On top of a welding robot's arm, a hose pack slides through a 90 mm aluminium tube that is held at both ends, its axis 175 mm above the floor of a sheet tray 4 mm thick and 162 mm wide inside. Each holder also takes, from its outer side, a bought flared mouth with a 66 mm shank 20 mm long, over which the hoses run. A return spring inside the tube, 67 mm inside and 76 mm outside, pushes the two holders apart, with 51 N at rest; the pack squeezes it further as it is drawn out, up to 238 N. The pack can drag along the tube with 250 N, spatter falls on everything, and tube and spring must come apart for a new hose pack. Two holders to a robot make 300 a year.

Each holder is a flat upright with a hole, so it is milled from 30 mm 6061 plate and painted. The same piece serves both ends, turned round.

The thickness follows from what goes in: the tube's end sits 8 mm deep in a 90.4 mm seat, and the remaining 22 mm, bored to 66 mm, hold the mouth's 20 mm shank. The step between the two stops the tube, which is trapped between the holders and needs no screws of its own. In the front holder the step bears the spring too.

The head is 116 mm across, which leaves 13 mm of metal round the tube. The sides run down straight to a foot 92 mm wide.

Two M8 threads, 60 mm apart in the foot, take screws from under the tray. The 250 N pull gives 44 N m there: about 3 N/mm² in the foot, and 1.5 kN on each screw. Undoing one holder frees tube and spring. First the wrist is turned back until the pack no longer draws on the spring, which could otherwise throw the holder off with up to 238 N. Even then the spring is still squeezed by 49 mm, so the holder is held against its 51 N while the screws come out, and then let off slowly.

CAD program (CadQuery, mm):

```python
"""Hose guide. It lies on its outer face, z = 0: y is the height above the tray's floor, and z runs along the tube's axis, toward the tube."""

import math
import cadquery as cq


def polar(radius, angle, about=(0, 0)):
    return (about[0] + radius * math.cos(math.radians(angle)), about[1] + radius * math.sin(math.radians(angle)))


def both(value, about=0):
    return (about - value, about + value)


def heading(start, end):
    return math.degrees(math.atan2(end[1] - start[1], end[0] - start[0]))


PITCH = {8: 1.25}
LEAD_IN = 0.8
GUIDE = (58, 33, 175, 30)  # outer radius, bore radius, centre height, thick
GUIDE_BOLTS = both(30)
GUIDE_TUBE = (90, 3, 8)  # across, wall, seat depth

# The outline is a band round the ring and two small foot corners
ring = (0, GUIDE[2])
foot, foot_r = (42, 4), 4
out = heading(foot, ring) - math.degrees(math.acos((foot_r - GUIDE[0]) / math.dist(foot, ring)))
foot_mid = polar(foot_r, (out - 90) / 2, foot)
foot_end = polar(foot_r, out, foot)
ring_end = polar(GUIDE[0], out, ring)

body = (
    cq.Workplane("XY")
    .moveTo(-foot[0], 0)
    .lineTo(foot[0], 0)
    .threePointArc(foot_mid, foot_end)
    .lineTo(*ring_end)
    .threePointArc((0, GUIDE[2] + GUIDE[0]), (-ring_end[0], ring_end[1]))
    .lineTo(-foot_end[0], foot_end[1])
    .threePointArc((-foot_mid[0], foot_mid[1]), (-foot[0], 0))
    .close()
    .extrude(GUIDE[3])
)

# Bore and the tube's seat, with a lead-in
body = (
    body.faces(">Z")
    .workplane(origin=(0, GUIDE[2], GUIDE[3]))
    .cboreHole(2 * GUIDE[1], GUIDE_TUBE[0] + 0.4, GUIDE_TUBE[2])
)
body = body.faces(">Z").edges(cq.selectors.RadiusNthSelector(1)).chamfer(LEAD_IN)

# Tapped holes in the foot. A thread's core hole runs three pitches deeper.
d, depth = 8, 20
bolts = cq.Workplane("XZ").pushPoints([(x, GUIDE[3] / 2) for x in GUIDE_BOLTS])
threads = bolts.circle(d / 2).extrude(-depth)
cores = bolts.circle((d - PITCH[d]) / 2).extrude(-(depth + 3 * PITCH[d]))

result = body.cut(threads).cut(cores)
```
